A track's idler wheel turns between two fork plates whose inner faces are 46 mm apart, and needs a fixed axle that an M8 screw can hold from each side through an 8.5 mm hole in a 4 mm plate. From the first plate's inner face, the wheel's two 6201 bearings (bore 12 mm, inner ring 18.4 mm outside) with the spacer between them lie from 7.5 to 38.5 mm, and a loose collar of 12.2 mm bore fills the rest up to the second plate. Track pull loads the wheel with up to 1,500 N, shared by both bearings, in mud and water; the need is 400 a year, and the wheel must come off for new bearings with one plate removed.

Since one plate comes off for service, everything should slide on from that side. So the axle has one fixed shoulder, 17 mm across and 7.5 mm long, and a plain 11.99 mm journal for the bearings and the loose collar. The shoulder stays inside the 18.4 mm inner ring, so it does not touch the seal.

It is a plain turned part in C45. Each plate takes 750 N, and the nearer bearing's middle is 12.5 mm from it, so the moment is 9.4 N m. Even where the M8 thread hollows the 12 mm journal, that is about 70 MPa.

The axle is 45.7 mm long, 0.3 mm less than the space between the plates. The screws therefore clamp plates, shoulder, inner rings and collar into one stack instead of stopping on the axle's end. Both threads are 15 mm deep for 12 mm of screw, and solid metal remains between the two holes.

CAD program (FreeCAD, mm):

```python
"""Idler axle."""

import math
import FreeCAD as App
import Part
from FreeCAD import Vector

WEB_IN = 15.5
AXLE_D = 11.99
AXLE_HEX = 17
FORK_IN = 23


def tan(degrees):
    return math.tan(math.radians(degrees))


def turned(*points):
    """Revolves a half section of (radius, z) about Z."""
    outline = [Vector(r, 0, z) for r, z in points]
    section = Part.Face(Part.makePolygon(outline + outline[:1]))
    return section.revolve(Vector(0, 0, 0), Vector(0, 0, 1), 360)


def drilled(d, start, way, depth, thread=0, thread_depth=0):
    """A blind hole with the drill's point, and the thread in its mouth."""
    mouth = [(thread / 2, 0), (thread / 2, thread_depth), (d / 2, thread_depth)] if thread else [(d / 2, 0)]
    hole = turned((0, 0), *mouth, (d / 2, depth), (0, depth + d / 2 / tan(59)))
    place = App.Placement(Vector(*start), App.Rotation(Vector(0, 0, 1), Vector(*way)))
    return hole.transformed(place.toMatrix())


COARSE = {3: 0.5, 4: 0.7, 5: 0.8, 6: 1, 8: 1.25, 10: 1.5}


def tap_drill(m):
    return round(m - COARSE[m] + 0.01, 1)


def tapped(m, start, way, depth):
    return drilled(tap_drill(m), start, way, depth + 3 * COARSE[m], m, depth)


IDLER_AXLE_L, IDLER_TAP = 2 * FORK_IN - 0.3, 15
IDLER_AXLE = [(0, 0), (AXLE_HEX / 2 - 0.3, 0), (AXLE_HEX / 2, 0.3), (AXLE_HEX / 2, FORK_IN - WEB_IN), (AXLE_D / 2, FORK_IN - WEB_IN), (AXLE_D / 2, IDLER_AXLE_L - 0.6), (AXLE_D / 2 - 0.4, IDLER_AXLE_L), (0, IDLER_AXLE_L)]

axle = turned(*IDLER_AXLE)
axle = axle.cut(tapped(8, (0, 0, 0), (0, 0, 1), IDLER_TAP))
axle = axle.cut(tapped(8, (0, 0, IDLER_AXLE_L), (0, 0, -1), IDLER_TAP))

result = axle
Part.show(result)
```
